Four transformers in a battery equalizer share one bus, and this is the winding that joins each to it. Positions are from the centre of the coil, y along its axis, z away from the board.
- 8 turns, 10 A rms, 100 kHz.
- It goes over a taped inner winding whose faces lie 6.85 mm from the axis, and 7.35 mm on the board's side. Flanges stand 15.2 mm apart.
- The core's outer legs stand 8.95 mm from the axis, and a layer of tape 0.15 mm thick still goes on top. The board lies 9.6 mm below the axis.
- The ends leave toward +y through slots 4.2 mm wide, centred on x = ±3.2 on the board's side.
- Four brass pins, 1 mm in diameter, wait at y = 12.7, x = ±2.54 and ±5.08. They are bare from 7.0 to 9.6 mm below the axis.

Ten amps at 100 kHz calls for a conductor thinner than the 0.2 mm that the current uses. One foil, 14 x 0.125 mm, gives 1.75 mm² and 5.7 A/mm². Eight turns with film between them build 1.3 mm, to 8.15 mm from the axis, which leaves room for the tape before the core's legs.

Strips of 4 x 0.25 mm copper, soldered across the first and last turns, bring the ends out. They add 0.5 mm on the board's side, where the winding reaches 9.15 mm. Both then step to one level, 8 mm below the axis, where the pins are bare.

A single 1 mm pin would carry 10 A at 12.7 A/mm², a lot for brass, so each strip widens over two pins and halves that. About 1 mm remains between the two strips at the inner pins.

CAD program (build123d, mm):

```python
"""Bus winding."""

import math
from build123d import *

BORE = 7.7
TUBE_T = 0.95
TUBE_R = 0.8
BOBBIN_L = 17.2
FLANGE_T = 1
FLANGE_FOOT = 9.6
RAIL_L = 19
RAIL_END = 14.5
SLOT_X = 3.2
PIN_D = 1
PIN_GRID = 2.54
PIN_ROWS = 25.4
BATTERY_BUILD = 1.9
BUS_BUILD = 1.3
TAPE_T = 0.15
BUS_TAIL_W = 4
TAIL_T = 0.25
TAIL_KNEE = 9
TAIL_FAN = 10
TAIL_LOW = 8
COIL_L = BOBBIN_L - 2 * FLANGE_T
TUBE = BORE + 2 * TUBE_T
BATTERY_PINS, BUS_PINS = ([k * PIN_GRID for k in (-end, -1, 1, end)] for end in (3, 2))  # unlike rows: it enters the board one way only


def layer(under, build, tails_under, tails):
    """A winding or tape over what is wound under it. On the board's side each layer of tails adds its thickness."""
    with BuildPart() as ring:
        with BuildSketch(Plane.XZ):
            for depth, count, mode in ((under + build, tails_under + tails, Mode.ADD), (under, tails_under, Mode.SUBTRACT)):
                with Locations((0, -count * TAIL_T / 2)):
                    RectangleRounded(TUBE + 2 * depth, TUBE + 2 * depth + count * TAIL_T, TUBE_R + depth, mode=mode)
        extrude(amount=COIL_L / 2, both=True)
    return ring.part


def tail(width, depth, bend, level, pins):
    """What stands out of the coil of a strip that crosses the foil at this depth. It steps to its level from y = bend, and is soldered over its pins."""
    x = math.copysign(SLOT_X, pins[0])
    with BuildPart() as strip:
        with BuildSketch(Plane.YZ):
            with BuildLine():
                FilletPolyline((0, -depth), (bend, -depth), (TAIL_KNEE, -level), (RAIL_END + width, -level), radius=2 * TAIL_T)
            trace(line_width=TAIL_T)
        extrude(amount=RAIL_L, both=True)
        with BuildSketch():
            with Locations((x, TAIL_FAN)):
                Rectangle(width, TAIL_FAN - COIL_L / 2, align=(Align.CENTER, Align.MAX))
            for pin in pins:
                SlotCenterPoint(((x + pin) / 2, (TAIL_FAN + PIN_ROWS / 2) / 2), (pin, PIN_ROWS / 2), width)
            with Locations([(pin, PIN_ROWS / 2) for pin in pins]):
                Circle(PIN_D / 2, mode=Mode.SUBTRACT)
        extrude(amount=-FLANGE_FOOT, mode=Mode.INTERSECT)
    return strip.part


first = TUBE / 2 + BATTERY_BUILD + TAPE_T + 2.5 * TAIL_T
with BuildPart() as winding:
    add(layer(BATTERY_BUILD + TAPE_T, BUS_BUILD, 2, 2))
    add(tail(BUS_TAIL_W, first, COIL_L / 2, TAIL_LOW, BUS_PINS[:2]))
    add(tail(BUS_TAIL_W, first + BUS_BUILD + TAIL_T, COIL_L / 2, TAIL_LOW, BUS_PINS[2:]))

result = winding.part
```
